An operator switches a 100 A breaker from outside its cabinet with this handle, which must give 7.5 N·m from a hand force of at most 100 N and survive 150 N at its end. Measured from the door's outer face, it drives a 10 mm square metal spigot, 12 mm high with 1 mm corner radii and 1° draft, that starts at 25.5 mm inside a fixed cover; a 3.9 x 25 mm tapping screw comes from inside through the spigot, stands 10 mm out of its end and holds the handle on; the cover's face lies at 29 mm with an 18.6 mm hole round the spigot, and has an ear with a 7 mm hole, 48 mm from the axis, for a padlock with a 6 mm shackle that may lock the handle at OFF only. The operator must touch no metal of the drive, nothing may stand more than 90 mm out from the door, and 3,000 handles are made a year for indoor use.

The hand force sets the length: 7.5 N·m / 100 N = 75 mm from axis to tip. Glass-filled nylon covers the spigot completely, so no metal of the drive is within reach, and injection moulding gives the hollow grip in one shot.

The grip is 20 mm wide and 22 mm high with 3 mm walls, open toward the door. At 150 N it bends where it meets the round hub, 59 mm from the tip, with only 150 x 59 / 880 mm³ = 10 MPa. The square socket carries the full 11.25 N·m and has just over 2 mm of wall at its corners, so that is one place to test.

The 18 mm hub passes through the cover's hole with at least 0.25 mm to spare all round, and the rim runs 0.5 mm above the cover. A ring-shaped recess round the screw's blind boss avoids a thick lump of plastic.

Opposite the grip, a flat ear has a 7 mm hole 48 mm out. It meets the cover's hole only at OFF, and the grip points away from the padlock. With the padlock on, the ear alone holds against 150 N at the grip: 11.25 N·m / 48 mm = 234 N at its hole, which bends it where its edges meet the hub, 31 mm further in, with 234 x 31 / 162 mm³ = 45 MPa. The 3 mm wall that it stands on bends too, so the locked handle must be tested at 150 N as well.

The model, in FreeCAD:

```python
"""Lever. At OFF its pointer lies over the cover's padlock ear, and its grip points away from the lock."""

import math

import FreeCAD as App
import Part
from FreeCAD import Vector

SKIN = 3
HANDLE_H = 29
LEVER_H = 22
LEVER_REACH = 75
LEVER_HUB = 18
HANDLE_NECK, LEVER_RIM = HANDLE_H - SKIN, HANDLE_H + 0.5
PADLOCK_R, PADLOCK_D, HASP_W = 48, 7, 18
COUPLING_TOP = HANDLE_NECK - 0.5
SPIGOT = 10
SPIGOT_H = 12
PLAY = 0.3
Z = Vector(0, 0, 1)


def padlock_ear(z):
    eye = Vector(0, -PADLOCK_R, z)
    ear = Part.makeBox(HASP_W, 2 * (PADLOCK_R - 30), SKIN, eye - Vector(HASP_W / 2, 0, 0))
    ear = ear.fuse(Part.makeCylinder(HASP_W / 2, SKIN, eye)).removeSplitter()
    return ear.cut(Part.makeCylinder(PADLOCK_D / 2, SKIN, eye))


def wall_section(height, radius, taper):
    """The wall's outline from its foot at the origin up to the flat top, with +x outwards."""
    t = math.radians(taper)
    zc = height - radius
    xc = -(radius + zc * math.sin(t)) / math.cos(t)

    def on_round(a):
        return Vector(xc + radius * math.cos(a), 0, zc + radius * math.sin(a))

    start, middle, end = on_round(t), on_round((t + math.pi / 2) / 2), on_round(math.pi / 2)
    return Part.Wire([Part.makeLine(Vector(0, 0, 0), start), Part.Arc(start, middle, end).toShape()])


def grip(z, inset):
    """A round hub and a long slot in one tapered block, rounded along its top edge."""
    hub_r, slot_r = 19 - inset, 10 - inset
    height = LEVER_H - inset
    section = wall_section(height, 4 - inset, 2)
    tip = LEVER_REACH - 10
    corner = math.sqrt(hub_r**2 - slot_r**2)  # where the slot leaves the hub
    angle = math.degrees(math.acos(slot_r / hub_r))
    right, left = Vector(slot_r, corner, z), Vector(-slot_r, corner, z)

    def wall(foot, turn):
        return section.rotated(Vector(0, 0, 0), Z, turn).translated(foot)

    # in order round the outline
    along = Vector(0, tip - corner, 0)
    walls = [
        wall(left, 180 - angle).revolve(Vector(0, 0, z), Z, 180 + 2 * angle),
        wall(right, 0).revolve(right, Z, angle),
        wall(right, 0).extrude(along),
        wall(right + along, 0).revolve(Vector(0, tip, z), Z, 180),
        wall(left, 180).extrude(along),
        wall(left, 180 - angle).revolve(left, Z, angle),
    ]
    faces = [f for w in walls for f in w.Faces]
    for level in (z, z + height):
        edges = [
            e for w in walls for e in w.Edges
            if not e.Degenerated and abs(e.CenterOfMass.z - level) < 0.001
        ]
        faces.append(Part.Face(Part.Wire(edges)))
    skin = Part.makeCompound(faces)
    skin.sewShape()
    return Part.Solid(skin.Shells[0])


def rounded_square(size, radius, z):
    h, c = size / 2, size / 2 - radius
    m = c + radius * math.sqrt(0.5)
    edges = []
    for turn in range(4):
        side = Part.makeLine(Vector(h, -c, z), Vector(h, c, z))
        bend = Part.Arc(Vector(h, c, z), Vector(m, m, z), Vector(c, h, z)).toShape()
        edges += [e.rotated(Vector(0, 0, 0), Z, 90 * turn) for e in (side, bend)]
    return Part.Wire(edges)


rim, seat, top = LEVER_RIM, COUPLING_TOP, LEVER_RIM + LEVER_H
lever = padlock_ear(rim).fuse(grip(rim, 0)).removeSplitter()
lever = lever.cut(grip(rim, SKIN))
hub = Part.makeCone(LEVER_HUB / 2, LEVER_HUB / 2 + 0.3, top - 2 - seat, Vector(0, 0, seat))
lever = lever.fuse(hub).removeSplitter()

depth = SPIGOT_H + PLAY
draft = depth * math.tan(math.radians(1))
socket = Part.makeLoft(
    [
        rounded_square(SPIGOT + 0.25, 1, seat),
        rounded_square(SPIGOT + 0.25 - 2 * draft, 1 - draft, seat + depth),
    ],
    True,
    True,
)
lever = lever.cut(socket)

# cored round the blind boss of its screw
core = Part.makeCone(6.2, 6.5, 11, Vector(0, 0, top - 11))
boss = Part.makeCone(4.1, 3.9, 11, Vector(0, 0, top - 11))
lever = lever.cut(core.cut(boss))
lever = lever.cut(Part.makeCone(1.65, 1.5, 11.5, Vector(0, 0, seat + SPIGOT_H)))

result = lever.removeSplitter()
Part.show(result)
```
